This shell keeps an underwater vehicle's fin drives dry at 2 MPa; 30 a year, from a shop whose lathe swings 300 mm. From the Ø533 front face its skin follows a 3,800 mm arc to Ø319 at 485 mm; the face takes a Ø500 lip 5 deep, a Ø6 pin at the top (radius 257.5), eight M6 screws into the vehicle on Ø511 (from 22.5°), and a bulkhead pressing aft with 330 kN: Ø492 flange seated at 16 mm, Ø460 spigot sealed at 24 and 33 mm, sixteen M5 on Ø476 (from 11.25°). At 485 mm sit a bulkhead pressing forward with 90 kN (Ø240 spigot, eight M5 on Ø260 from 0°) and a fairing (eight M6 on Ø300 from 22.5°); four fin drives enter radially at 267.5 mm, 45° off the top, each with a Ø84 spigot 22 long, a Ø114 flange 190 mm from the axis, and a Ø4 dowel (at 120°) and six M5 (from 30°) on Ø100, these two angles counted from aft, anticlockwise as seen from outside.

The shell is too wide for the lathe, and a billet for it would weigh about 290 kg. It is sand cast in A356, heat treated, and milled only at its seats. Then it is vacuum impregnated, as a sand casting can seep through its pores, and proved at 3 MPa.

The wall thins from about 19 mm behind the front ring to 10 mm at 103 mm from the face, then to 8 mm aft, as the radius falls. The hoop stress at 103 mm is 2 × 249 / 10 = 50 MPa.

Both ends thicken into rings that hold the seal bores and threads. Ahead of the aft ring the wall swells in a haunch, which leads the 90 kN into the shell without a sharp step.

Each fin port stands on a Ø148 boss that reaches in to 168 mm from the axis. That gives the Ø84 bore its full sealing length and the six M5 threads solid metal.

The screws into the vehicle sit in Ø12 pockets cut from behind, with seats 33 mm from the face. Every seal bore has a 30° mouth, so O-rings enter uncut.

The model, in CadQuery:

```python
"""Tail cone. Z points aft from the front face; X points out through a fin port, so the vehicle's top lies at -45 degrees."""

import math
import cadquery as cq


class Bolts:
    """A bolt circle: thread size, radius, number of holes and the angle of the first."""

    def __init__(self, size, r, count, first=0):
        self.size, self.r, self.count, self.first = size, r, count, first

    @property
    def points(self):
        return [polar(self.r, self.first + k * 360 / self.count) for k in range(self.count)]


def polar(r, angle):
    return r * math.cos(math.radians(angle)), r * math.sin(math.radians(angle))


PITCH = {3: 0.5, 4: 0.7, 5: 0.8, 6: 1, 8: 1.25, 10: 1.5}
TAP_DRILL = {3: 2.5, 4: 3.3, 5: 4.2, 6: 5, 8: 6.8, 10: 8.5}
CLEARANCE = {3: 3.4, 4: 4.5, 5: 5.5, 6: 6.6, 8: 9}
THREAD_DEPTH = {size: 2 * size + 2 * pitch for size, pitch in PITCH.items()}
DRILL_POINT = 140
EDGE, FINE_EDGE = 0.5, 0.3
LEAD_L = 2.5
LEAD_W = LEAD_L * math.tan(math.pi / 6)  # the 30 degree mouth of a milled bore


def point_length(d, angle=DRILL_POINT):
    return d / 2 / math.tan(math.radians(angle / 2))


HULL_R, HULL_END_R, HULL_ARC = 266.5, 70, 3800
FAIRING_AT = 485
NECK_AT = 755


def on_arc(start, end, radius, z, inset=0):
    """The radius at z of a surface that bulges from the point `start` to the point `end`, or of one that lies `inset` under it."""
    half = math.dist(start, end) / 2
    reach = math.sqrt(radius ** 2 - half ** 2) / (2 * half)
    centre = (start[0] + end[0]) / 2 - reach * (end[1] - start[1]), (start[1] + end[1]) / 2 - reach * (start[0] - end[0])
    return centre[0] + math.sqrt((radius - inset) ** 2 - (z - centre[1]) ** 2)


def hull_r(station, inset=0):
    return on_arc((HULL_R, 0), (HULL_END_R, NECK_AT), HULL_ARC, station, inset)


CONE_WALL, CONE_AFT_WALL = 10, 8  # it thickens toward the large end, as hoop stress and feeding ask
HAUNCH_AT, HAUNCH_R = 415, 141  # a haunch leads the aft bulkhead's 90 kN into the shell, at under 60 MPa
HOST_BOLTS, HOST_POCKET, HOST_SEAT = Bolts(6, 255.5, 8, 22.5), 12, 33
FIN_AT, FIN_ANGLES = 267.5, (45, 135, 225, 315)
REGISTER_R, REGISTER, KEY_PIN, KEY_PIN_AT = 250, 5, (6, 12), polar(257.5, -FIN_ANGLES[0])  # take the vehicle's spigot and, at the top, its one pin
FRONT_RECESS_R, FRONT_FLANGE, FRONT_BORE_R, FRONT_RING, FRONT_ROOM_R, FRONT_ROOM_END = 246, 16, 230, 38, 241, 103
FRONT_BOLTS = Bolts(5, 238, 16, 11.25)
AFT_BORE_R, AFT_RING = 120, 24
AFT_BOLTS = Bolts(5, 130, 8)
PORT_D, PORT_BOLTS = 114, Bolts(5, 50, 6, 30)
PORT_SEAT, PORT_FLOOR, PORT_BORE, BOSS_D, CAST_FILLET = 190, 168, 84, 148, 4
DOWEL_D = 4
DOWEL_SEAT = 6
PORT_DOWEL = polar(PORT_BOLTS.r, 120)
FAIRING_BOLTS = Bolts(6, 150, 8, 22.5)


def turned(points):
    """The solid of a straight-sided outline of (radius, z), revolved about Z."""
    return cq.Workplane("XZ").polyline(points).close().revolve()


def spots(points, z, down=False):
    """Places on the face at z, which looks up or down."""
    return [cq.Location((x, y, z), (1, 0, 0), 180 * down) for x, y in points]


def placed(tool, places):
    """Copies of a tool, one at each place."""
    return cq.Workplane().newObject([tool.val().moved(place) for place in places])


def drilled(d, depth):
    return turned([(0, 0), (d / 2, 0), (d / 2, -depth), (0, -depth - point_length(d))])


def tapped(size):
    depth, drill = THREAD_DEPTH[size], TAP_DRILL[size]
    end = depth + 2 * PITCH[size]
    return turned([(0, 0), (size / 2, 0), (size / 2, -depth), (drill / 2, -depth), (drill / 2, -end), (0, -end - point_length(drill))])


CONE_PORTS = [cq.Location(cq.Plane((0, 0, FIN_AT), (0, 0, 1), (*polar(1, angle), 0))) for angle in (0, 90, 180, 270)]


def cone_skin():
    """The solid inside the hull, with both its rims chamfered."""
    aft_r = hull_r(FAIRING_AT)
    length = math.hypot(aft_r - HULL_R, FAIRING_AT)
    dr, dz = EDGE * (aft_r - HULL_R) / length, EDGE * FAIRING_AT / length
    return (
        cq.Workplane("XZ")
        .lineTo(HULL_R - EDGE, 0)
        .lineTo(HULL_R + dr, dz)
        .radiusArc((aft_r - dr, FAIRING_AT - dz), -HULL_ARC)
        .lineTo(aft_r - EDGE, FAIRING_AT)
        .lineTo(0, FAIRING_AT)
        .close()
        .revolve()
        .rotate((0, 0, 0), (0, 0, 1), FIN_ANGLES[0])
    )


def cone_room(past=1):
    """The hollow of the tail cone, with the bosses of the fin ports standing into it."""
    ring = FAIRING_AT - AFT_RING
    room = (
        cq.Workplane("XZ")
        .moveTo(0, -past)
        .lineTo(FRONT_BORE_R, -past)
        .lineTo(FRONT_BORE_R, FRONT_RING)
        .lineTo(FRONT_ROOM_R - CAST_FILLET, FRONT_RING)
        .radiusArc((FRONT_ROOM_R, FRONT_RING + CAST_FILLET), -CAST_FILLET)
        .lineTo(hull_r(FRONT_ROOM_END, CONE_WALL), FRONT_ROOM_END)
        .radiusArc((hull_r(HAUNCH_AT, CONE_AFT_WALL), HAUNCH_AT), -(HULL_ARC - CONE_WALL))
        .lineTo(HAUNCH_R + 7, ring - 4)
        .radiusArc((HAUNCH_R, ring), -8)
        .lineTo(AFT_BORE_R, ring)
        .lineTo(AFT_BORE_R, FAIRING_AT + past)
        .lineTo(0, FAIRING_AT + past)
        .close()
        .revolve()
    )
    boss = cq.Workplane("XY", origin=(0, 0, PORT_FLOOR)).circle(BOSS_D / 2).extrude(80)
    return room.cut(placed(boss, CONE_PORTS)).edges("%BSPLINE").fillet(CAST_FILLET)


cone = cone_skin().cut(cone_room())

# Seats of the two bulkheads
cone = cone.cut(turned([
    (0, REGISTER), (FRONT_RECESS_R + EDGE, REGISTER), (FRONT_RECESS_R, REGISTER + EDGE), (FRONT_RECESS_R, FRONT_FLANGE),
    (FRONT_BORE_R + LEAD_W, FRONT_FLANGE), (FRONT_BORE_R, FRONT_FLANGE + LEAD_L), (0, FRONT_FLANGE + LEAD_L),
]))
cone = cone.cut(turned([
    (0, FAIRING_AT - LEAD_L), (AFT_BORE_R, FAIRING_AT - LEAD_L), (AFT_BORE_R + LEAD_W, FAIRING_AT), (0, FAIRING_AT),
]))

# Register and key of the vehicle
cone = cone.cut(turned([(0, 0), (REGISTER_R + EDGE, 0), (REGISTER_R, EDGE), (REGISTER_R, REGISTER), (0, REGISTER)]))
cone = cone.cut(placed(drilled(*KEY_PIN), spots([KEY_PIN_AT], 0, down=True)))

cone = cone.cut(placed(tapped(FRONT_BOLTS.size), spots(FRONT_BOLTS.points, FRONT_FLANGE, down=True)))
cone = cone.cut(placed(tapped(AFT_BOLTS.size), spots(AFT_BOLTS.points, FAIRING_AT)))
cone = cone.cut(placed(tapped(FAIRING_BOLTS.size), spots(FAIRING_BOLTS.points, FAIRING_AT)))

# Pockets for the screws into the vehicle
cone = cone.cut(cq.Workplane("XY").pushPoints(HOST_BOLTS.points).circle(CLEARANCE[HOST_BOLTS.size] / 2).extrude(HOST_SEAT))
cone = cone.cut(cq.Workplane("XY", origin=(0, 0, HOST_SEAT)).pushPoints(HOST_BOLTS.points).circle(HOST_POCKET / 2).extrude(100))

# Fin ports
port = turned([
    (0, PORT_FLOOR - 1), (PORT_BORE / 2, PORT_FLOOR - 1), (PORT_BORE / 2, PORT_SEAT - LEAD_L), (PORT_BORE / 2 + LEAD_W, PORT_SEAT),
    (PORT_D / 2, PORT_SEAT), (PORT_D / 2, PORT_SEAT + 50), (0, PORT_SEAT + 50),
])
cone = cone.cut(placed(port, CONE_PORTS))
cone = cone.cut(placed(tapped(PORT_BOLTS.size), [at * spot for at in CONE_PORTS for spot in spots(PORT_BOLTS.points, PORT_SEAT)]))
cone = cone.cut(placed(drilled(DOWEL_D, DOWEL_SEAT + 1), [at * spot for at in CONE_PORTS for spot in spots([PORT_DOWEL], PORT_SEAT)]))

# Broken edges: the holes in the front face, and the mouths of pockets and ports
cone = cone.faces("<Z").edges("%CIRCLE").filter(lambda edge: edge.radius() < HOST_POCKET).chamfer(EDGE)
skin = max(cone.faces("%REVOLUTION").vals(), key=lambda face: face.Area())
mouths = [edge for mouth in skin.innerWires() for edge in mouth.Edges() if edge.Length() > HOST_POCKET]
cone = cone.newObject(mouths).chamfer(FINE_EDGE)

result = cone
```
